Design the mast that lifts a camera's pan servo above the body of a climbing robot. The body's top surface is z = 0, its centre is the origin, and y points back.

Requirements:
- Fixed by four M3 screws at x ±34, y -3 and 34.
- Pan axis upright at (0, 3), with the servo's horn face at z 146.
- The servo's case is 20 mm wide. It runs from y -6.5 to 27.5 and from z 120 to 143, with four M2 threads in its underside at x ±7.5, y -4 and 25.
- Its plugs enter from both sides at y 13, z 125.
- Pan bracket, tilt servo and camera add about 0.15 kg, centred some 190 mm up. On a wall the mast sticks out level.
- The picture must not shake as the robot steps.
- Two cables run up it.

Strength is no issue here: 1.5 N at 190 mm is 0.28 N m at the foot. Shake is, so the section and its bracing are set by stiffness.

A 14 mm square post stands at y 35, just behind the servo's tail. That leaves the space under the servo free, and its four screws go in from below past the gusset. A 7 mm gusset runs from the front of the base up to z 80, and two low ones brace the sides up to 26 mm. The cables can be tied to the bare post above.

It is printed in ABS. Base, post and head all end at y 42, so the mast prints lying on its back, with layers running along the post rather than across it, where bending would open them.

The head is a well with 2.5 mm walls at front and sides, a 4.2 mm floor and 0.15 mm of play a side. Windows 13 mm wide let the plugs in. The base is 4 mm thick, with two openings.

CAD program (build123d, mm):

```python
"""Mast."""

from build123d import *

CLEAR = {2: 2.4, 2.2: 2.5, 2.5: 2.9, 3: 3.4, 4: 4.5, 8: 9}
PRINT_FIT = 0.15
MICRO_W, MICRO_HEAD, MICRO_TAIL, MICRO_D = 20, 9.5, 24.5, 23  # Dynamixel XL330
MICRO_BACK_X = (7, -22)
MICRO_BACK_Y = 7.5
MICRO_HORN_FACE = 14.5
MICRO_SOCKET = (-10, -6.5)
INNER_FRAME = 34
MAST_Y = 15.5
MAST_HOLES = (2 * INNER_FRAME, 37)
MAST_BASE, MAST_BASE_T, POST, POST_Y, GUSSET_H, GUSSET_T = (77, 53), 4, 14, 35, 80, 7
PAN_Y, PAN_Z, HEAD_FLOOR, HEAD_WALL = 3, 146, 4.2, 2.5  # the pan horn above the top plate
UNDER = (Align.CENTER, Align.CENTER, Align.MAX)
SIDES = (-1, 1)


def spot(x, y, z, out=(0, 0, 1), along=None):
    return Location(Plane((x, y, z), x_dir=along, z_dir=out))


def grid_of(dx, dy, z, up=1, y=0):
    return [spot(i * dx / 2, y + j * dy / 2, z, (0, 0, up)) for i in SIDES for j in SIDES]


def raised(spots, by):
    return [s * Pos(0, 0, by) for s in spots]


def carried(frame, spots):
    return [frame * s for s in spots]


def holes(spots, d, depth):
    with Locations(*spots):
        Cylinder(d / 2, depth, align=UNDER, mode=Mode.SUBTRACT)


def block(x, y, z, mode=Mode.ADD):
    """A box between the limits given along each axis."""
    with Locations((sum(x) / 2, sum(y) / 2, sum(z) / 2)):
        Box(abs(x[1] - x[0]), abs(y[1] - y[0]), abs(z[1] - z[0]), mode=mode)


def about(size, centre=0):
    return centre - size / 2, centre + size / 2


MICRO_BACK_SPOTS = [spot(x, s * MICRO_BACK_Y, -MICRO_D / 2, (0, 0, -1)) for x in MICRO_BACK_X for s in SIDES]
PAN_SERVO = spot(0, PAN_Y, PAN_Z - MICRO_HORN_FACE, along=(0, -1, 0))
MAST_SPOTS = grid_of(*MAST_HOLES, 0, y=MAST_Y)

floor = PAN_Z - MICRO_HORN_FACE - MICRO_D / 2
front, back, head_w = PAN_Y - MICRO_HEAD - PRINT_FIT - HEAD_WALL, POST_Y + POST / 2, MICRO_W + 2 * (PRINT_FIT + HEAD_WALL)
toe = MAST_Y - MAST_BASE[1] / 2
with BuildPart() as mast:
    with BuildSketch():
        with Locations((0, MAST_Y)):
            RectangleRounded(*MAST_BASE, 4)
        with Locations((0, MAST_Y + 1)), GridLocations(31, 0, 2, 1):
            RectangleRounded(22, 16, 3, mode=Mode.SUBTRACT)
    extrude(amount=MAST_BASE_T)
    with BuildSketch():
        with Locations((0, POST_Y)):
            RectangleRounded(POST, POST, 2)
    extrude(amount=floor)
    with BuildSketch(Plane.YZ):  # gusset toward the front
        Polygon((toe, MAST_BASE_T), (POST_Y, MAST_BASE_T), (POST_Y, GUSSET_H), (POST_Y - POST / 2, GUSSET_H), align=None)
    extrude(amount=GUSSET_T / 2, both=True)
    with BuildSketch(Plane.XZ.offset(-POST_Y)):  # gussets to both sides
        Polygon((-27, MAST_BASE_T), (27, MAST_BASE_T), (POST / 2 - 1, 26), (1 - POST / 2, 26), align=None)
    extrude(amount=GUSSET_T / 2, both=True)
    with BuildSketch(Plane.XY.offset(floor - HEAD_FLOOR)):  # head, with a well for the pan servo
        with Locations((0, (front + back) / 2)):
            RectangleRounded(head_w, back - front, 2)
    extrude(amount=HEAD_FLOOR + MICRO_D - 1)
    block(about(MICRO_W + 2 * PRINT_FIT), (PAN_Y - MICRO_HEAD - PRINT_FIT, PAN_Y + MICRO_TAIL + PRINT_FIT), (floor, PAN_Z), Mode.SUBTRACT)
    block(about(head_w), about(13, PAN_Y - MICRO_SOCKET[0]), (floor, floor + 10), Mode.SUBTRACT)  # windows for its plugs
    holes(carried(PAN_SERVO, raised(MICRO_BACK_SPOTS, HEAD_FLOOR)), CLEAR[2], HEAD_FLOOR)
    holes(raised(MAST_SPOTS, MAST_BASE_T), CLEAR[3], MAST_BASE_T)

result = mast.part
```
